This part carries one of two microscopes that look up at a wafer's back from below. It sits on a sliding saddle; datum is the saddle's flat top and centre. The top is 32 mm wide and runs from 30 mm in front of the centre to 44 mm behind. Its four M3 threads lie 11.5 mm to each side, two 24 mm in front of the centre and two 17 mm behind.

The objective (thread M20 x 1, 4 mm long) points up, 235 mm in front, its focus shim 26 mm above the datum. Below it a 14 mm rod mirror turns the light back, 13 mm above the datum, to a camera tube at 30 mm behind. The tube has a spigot of 18 x 10 mm with a groove at half length, and must turn until it is locked.

The twin microscope comes as near as 40 mm between axes. From 17 to 105 mm behind the objective's axis, a tilting plate can sink to 26 mm above the datum. Another plate rises to 2.5 mm below it. Objective and mirror weigh 40 g; marks are read to 2 µm. 80 a year.

The light path is long and the room flat, so the body is one straight bar, 281 x 32 x 26 mm, with the path drilled through it. At 32 mm wide it leaves 8 mm to its twin at the closest setting.

Under the tilting plate the top is milled 3 mm lower, which keeps about 3 mm of air. Round the objective the full height stays, for the M20 thread.

The 14 mm bore is gun-drilled from end to end. It guides the light and seats the rod mirror, so both share one axis. At the back it opens to 18 mm for the camera tube, and an M3 set screw reaches the tube's groove.

The bar overhangs the saddle by 205 mm up to the objective. In the lowered section its second moment is about 30,000 mm⁴, so the optics' 0.4 N and 3/8 of its own 3.2 N bend it by 1.6 x 205³ / (3 x 69,000 x 30,000) = 2.2 µm, and always the same.

Four sunk M3 screws hold it, with 2.8 mm of metal between hole and 14 mm bore, and 1.5 mm from the rear two holes to the inner edge of the 18 mm bore. It is 6061, anodised black against stray light.

The part in build123d (millimetres):

```python
"""Bottom microscope body. The origin lies 26 mm below the brief's datum: the saddle's top is at z = 26."""

from collections import Counter
from copy import copy
from itertools import count
from build123d import *

RIGHT = (1, 0, 0)
BACK = (0, 1, 0)
FRONT = (0, -1, 0)
UP = (0, 0, 1)
DOWN = (0, 0, -1)
SIDES = (-1, 1)
CUT = Mode.SUBTRACT


def about(middle, size):
    return middle - size / 2, middle + size / 2


def seat(point, up=UP, across=None):
    """A place whose z points along up."""
    return Location(Plane(point, x_dir=across or (BACK if abs(up[0]) > 0.9 else RIGHT), z_dir=up))


def grid(xs, ys, zs):
    """All points with these coordinates; each is a number or several."""
    xs, ys, zs = (v if isinstance(v, (tuple, list)) else (v,) for v in (xs, ys, zs))
    return [(x, y, z) for x in xs for y in ys for z in zs]


class Span:
    """The room that a piece or feature takes: from and to along x, y and z."""

    def __init__(self, x, y, z):
        self.x, self.y, self.z = (tuple(sorted(v)) for v in (x, y, z))
        (self.x0, self.x1), (self.y0, self.y1), (self.z0, self.z1) = self.x, self.y, self.z
        self.xm, self.ym, self.zm = (sum(v) / 2 for v in (x, y, z))
        self.size = (self.x1 - self.x0, self.y1 - self.y0, self.z1 - self.z0)
        self.place = Pos(self.xm, self.ym, self.z0)
        self.datum = Plane.XY.shift_origin((-self.xm, -self.ym, 0)).offset(-self.z0)


class Screws:
    """A pattern of like screws: points on the face that they enter, the way their heads look, how deep the heads are sunk, and the frames in which it repeats."""

    used = Counter()  # patterns of one name are numbered on

    def __init__(self, name, size, points, up=UP, sink=0, frames=(Pos(),)):
        self.name, self.size, self.sink, self.up, self.frames = name, size, sink, up, frames
        self.kind, thread = size.split(" M")
        self.d, self.length = map(float, thread.split("x"))
        self.seats = [seat(p, up) * Pos(0, 0, -sink) for p in points]
        self.first = self.used[name] + 1
        self.used[name] += len(points) * len(frames)

    def within(self, *frames):
        """The same pattern in other frames; with none, once, just as its points are given."""
        other = copy(self)
        other.frames = frames or (Pos(),)
        return other

    def places(self):
        return [frame * place for frame in self.frames for place in self.seats]

    def names(self, *frames):
        count = len(self.seats)
        return [f"{self.name}-{self.first + k * count + n}" for k in frames or range(len(self.frames)) for n in range(count)]


CLEARANCE = {2.5: 2.9, 3: 3.4, 4: 4.5, 5: 5.5, 6: 6.6, 8: 9}
COUNTERBORE = {2.5: 5, 3: 6.5, 4: 8, 5: 10, 6: 11, 8: 15}
SUNK_HEAD = 2.24  # times the thread
RAIL_12 = dict(width=12, high=8, waist=10, pitch=25, hole=3.5, head=6, sink=4.5, top=13, gap=3, block=(34.7, 27), steel=21.7, holes=(15, 20), thread=3, deep=3.5)
RAIL_15 = dict(width=15, high=15, waist=11, pitch=60, hole=4.5, head=7.5, sink=5.3, top=28, gap=4.3, block=(61.4, 34), steel=39.4, holes=(26, 26), thread=4, deep=5)
DECK = 885
BED_TOP = 1094
CARRIAGE = Span((-252, 210), (95, 290), (BED_TOP + RAIL_15["top"], BED_TOP + RAIL_15["top"] + 12))
RISER_H = 55
BOTTOM_Y = 235
BOTTOM_TABLE = Span((-166, 135), (175, 290), (DECK + RISER_H + RAIL_12["top"], DECK + RISER_H + RAIL_12["top"] + 12))
BEAM_LIFT = 17
UNITS = [Pos(0, 190, CARRIAGE.z1 + BEAM_LIFT), Pos(0, BOTTOM_Y, BOTTOM_TABLE.z1 + BEAM_LIFT)]
SADDLE_X = 35
SADDLE_W = 32
SADDLE_TOP = 26
SADDLES = [unit * Pos(side * SADDLE_X, 0) for unit in UNITS for side in SIDES]
BODY_H, BODY_BACK, BODY_NOSE, BODY_BORE, OBJECTIVE_YS = 26, 30, 16, 14, (-65, -BOTTOM_Y)
BODY_RELIEF = Span(about(0, SADDLE_W), (OBJECTIVE_YS[1] + 13, -40), (SADDLE_TOP + BODY_H - 3, SADDLE_TOP + BODY_H))
TUBE_THREAD = 20
TUBE_PITCH = 1
NOSE_REACH = 4.5
SPIGOT_D = 18
SPIGOT_L = 10
SPIGOT_GROOVE = (17, 4)
BODY_AXIS = SADDLE_TOP + BODY_H / 2
BODY_SCREWS = Screws("Microscope screw", "ISO4762 M3x30", grid(about(0, 23), (-24, 17), SADDLE_TOP + BODY_H), UP, 3.5, SADDLES)
TUBE_GRUBS = Screws("Set screw", "ISO4026 M3x4", [(0, BODY_BACK - SPIGOT_L / 2, BODY_AXIS + SPIGOT_GROOVE[0] / 2 + 4)], frames=SADDLES)


def block(span, radius=0, axis=Axis.Z, mode=Mode.ADD, edge=0):
    """A box, its edges along axis rounded, or all its edges broken."""
    with BuildPart() as box:
        with Locations((span.xm, span.ym, span.zm)):
            Box(*span.size)
        if radius:
            fillet(box.edges().filter_by(axis), radius)
        if edge:
            chamfer(box.edges(), edge)
    add(box.part, mode=mode)


def rod(d, length, starts=((0, 0, 0),), along=UP, mode=Mode.ADD):
    with Locations(*[seat(start, along) for start in starts]):
        Cylinder(d / 2, length, align=(Align.CENTER, Align.CENTER, Align.MIN), mode=mode)


def bore(d, depth, starts=((0, 0, 0),), along=DOWN):
    rod(d, depth, starts, along, CUT)


def turned(profile, mode=Mode.ADD):
    """A profile of (radius, z) or (radius, z, corner radius), revolved about z."""
    with BuildPart() as solid:
        with BuildSketch(Plane.XZ) as section:
            with BuildLine():
                Polyline(*[c[:2] for c in profile], close=True)
            make_face()
            for r, z, radius in (c for c in profile if len(c) > 2):
                fillet(section.vertices().sort_by_distance((r, z, 0))[0], radius)
        revolve(axis=Axis.Z)
    add(solid.part, mode=mode)


def drill(*patterns):
    """Clearance holes, with their counterbores or countersinks."""
    for s in patterns:
        r, head = CLEARANCE[s.d] / 2, SUNK_HEAD * s.d / 2
        mouth = [(r, r - head), (head, 0)] if s.kind == "ISO10642" else [(r, 0)]
        if s.sink:
            mouth += [(COUNTERBORE[s.d] / 2, 0), (COUNTERBORE[s.d] / 2, s.sink)]
        with Locations(*s.places()):
            turned([(0, -s.length), (r, -s.length), *mouth, (0, s.sink)], CUT)


def fine_thread(d, pitch, reach, place):
    """A blind optical thread for a nose that reaches so far."""
    with Locations(place):
        bore(d, reach + 1.5 * pitch)
        bore(round(2 * (d - pitch)) / 2, reach + 3.2 * pitch)


unit = 1

y, looks = OBJECTIVE_YS[unit], (DOWN, UP)[unit]
with BuildPart() as body:
    block(Span(about(0, SADDLE_W), (y - BODY_NOSE, BODY_BACK), about(BODY_AXIS, BODY_H)))
    if looks == UP:
        block(BODY_RELIEF, mode=CUT)
    bore(BODY_BORE, BODY_BACK + BODY_NOSE - y, [(0, BODY_BACK, BODY_AXIS)], FRONT)
    bore(SPIGOT_D, SPIGOT_L + 1, [(0, BODY_BACK, BODY_AXIS)], FRONT)
    bore(TUBE_GRUBS.d, BODY_H, [(0, BODY_BACK - SPIGOT_L / 2, BODY_AXIS)], UP)
    with Locations(seat((0, y, BODY_AXIS), looks)):
        bore(10, BODY_H, along=UP)
        fine_thread(TUBE_THREAD, TUBE_PITCH, NOSE_REACH, Pos(0, 0, BODY_H / 2))
    drill(BODY_SCREWS.within())

result = body.part
```
